- This is the glowing blue iris in the eye of a toy robot; it should look blue unlit, too.
- Datum: the LED's axis, where it meets the front face of the eye's bezel. That face is turned 28 degrees from square to the axis, outward on each side of the head. Depths run along the axis, from the slanted face.
- Bezel: opening 15.8 across; from depth 2.2 a seat 18.0 across. All are round when seen along the axis.
- A light cup closes the seat from behind at depth 3.43, with a slanted edge.
- The tip of the 5 mm colour LED is at depth 4.4.
- Fingers press on it, and the robot falls on its face. It mustn't come out.
- 200,000 a year, for left and right eyes.

The lens must pass coloured light, show no fixing and stay in when poked. Tinted acrylic does the first for blue, though it dims the LED's green and stops most of its red. A trapped flange does the rest.

The flange is 17.7 across and 1.2 thick, so it lies between bezel and cup with 0.03 to spare and needs no cement. Front, back and flange faces slant by 28 degrees along the axis. Turned half round, the same lens fits the other eye, and one moulding serves both.

The front is domed but stays 0.2 below the bezel's face, so a flat floor meets the bezel first. The back is hollowed to match, which leaves about 1.5 along the axis over most of the window: it cools evenly, is tinted evenly and clears the LED by about 2. It doesn't glow evenly: the middle lies 2.7 from the LED's tip and the hollow's edge toward the nose 8.4, so the middle is brightest.

A flat on the flange, 8.45 from the axis, takes the gate. Its stub has 0.55 of room in the seat.

The part in build123d (millimetres):

```python
"""Eye lens."""

from functools import cache
from math import atan2, copysign, cos, radians, tan
from build123d import *

GATE_ROOM = 0.5  # left for the stub of a gate, where it lies on a fitted face
EYE_TURN = 28
IRIS_R, LENS_R, LENS_SEAT, LENS_T = 7.9, 8.85, 2.2, 1.2
CUT = Mode.SUBTRACT


def spot(axis, u, v, w):
    return Vector(*{"x": (w, u, v), "y": (u, w, v), "z": (u, v, w)}[axis])


def rect(u0, u1, v0, v1, r=0):
    return [(u0, v0, r), (u1, v0, r), (u1, v1, r), (u0, v1, r)]


def outline(place, corners, grow=0.0):
    """A closed wire through corners (u, v, radius), set out by grow; place turns u, v into a point."""
    points = [Vector(c[0], c[1]) for c in corners]
    way = copysign(1, sum(a.cross(b).Z for a, b in zip(points, points[1:] + points[:1])))
    runs = []
    for k, (point, corner) in enumerate(zip(points, corners)):
        before, after = (point - points[k - 1]).normalized(), (points[(k + 1) % len(points)] - point).normalized()
        turn = atan2(before.cross(after).Z, before.dot(after))
        point += (before + after).normalized().cross(Vector(0, 0, way)) * (grow / cos(turn / 2))
        r = max(corner[2] + grow * way * copysign(1, turn), 0.1) if len(corner) > 2 and corner[2] else 0
        reach = r * tan(abs(turn) / 2)
        runs.append([place(p.X, p.Y) for p in (point - before * reach, point + (after - before).normalized() * (r / cos(turn / 2) - r), point + after * reach)])
    edges = []
    for (start, middle, end), following in zip(runs, runs[1:] + runs[:1]):
        edges += [Edge.make_three_point_arc(start, middle, end)] if (end - start).length > 1e-6 else []
        edges += [Edge.make_line(end, following[0])] if (following[0] - end).length > 1e-6 else []
    return Wire(edges)


def lofted(axis, *levels):
    """A straight-sided loft through levels of (corners, height, grow)."""
    return Solid.make_loft([outline(lambda u, v: spot(axis, u, v, w), corners, grow) for corners, w, grow in levels], ruled=True)


def block(axis, corners, a, b, draft=0.0, grow=0.0):
    """An outline extruded from a to b; it widens toward b by the draft."""
    if not draft:
        return Solid.extrude(Face(outline(lambda u, v: spot(axis, u, v, a), corners, grow)), spot(axis, 0, 0, b - a))
    return lofted(axis, (corners, a, grow), (corners, b, grow + abs(b - a) * tan(radians(draft))))


def sheared(shape):
    """An eye piece, drawn about y behind a square face, with that face turned outward."""
    return shape.transform_geometry(Matrix([[1, 0, 0, 0], [tan(radians(EYE_TURN)), 1, 0, 0], [0, 0, 1, 0], [0, 0, 0, 1]]))


@cache
def make_eye_lens():
    back = LENS_SEAT + LENS_T
    with BuildPart() as lens:
        with BuildSketch():
            with BuildLine():
                RadiusArc((0, 0.2), (IRIS_R - 0.15, 1.4), -25.6)
                Polyline((IRIS_R - 0.15, 1.4), (IRIS_R - 0.1, LENS_SEAT), (LENS_R, LENS_SEAT), (LENS_R, back), (IRIS_R - 1.3, back), (IRIS_R - 1.4, 2.6))
                RadiusArc((IRIS_R - 1.4, 2.6), (0, 1.7), 23.9)
                Line((0, 1.7), (0, 0.2))
            make_face()
        add(sheared(revolve(axis=Axis.Y, mode=Mode.PRIVATE).solid()))
        add(block("y", rect(-5, 5, LENS_R - GATE_ROOM + 0.1, 10), -5, 10), mode=CUT)  # flat for the gate
    return lens.part


result = make_eye_lens()
```
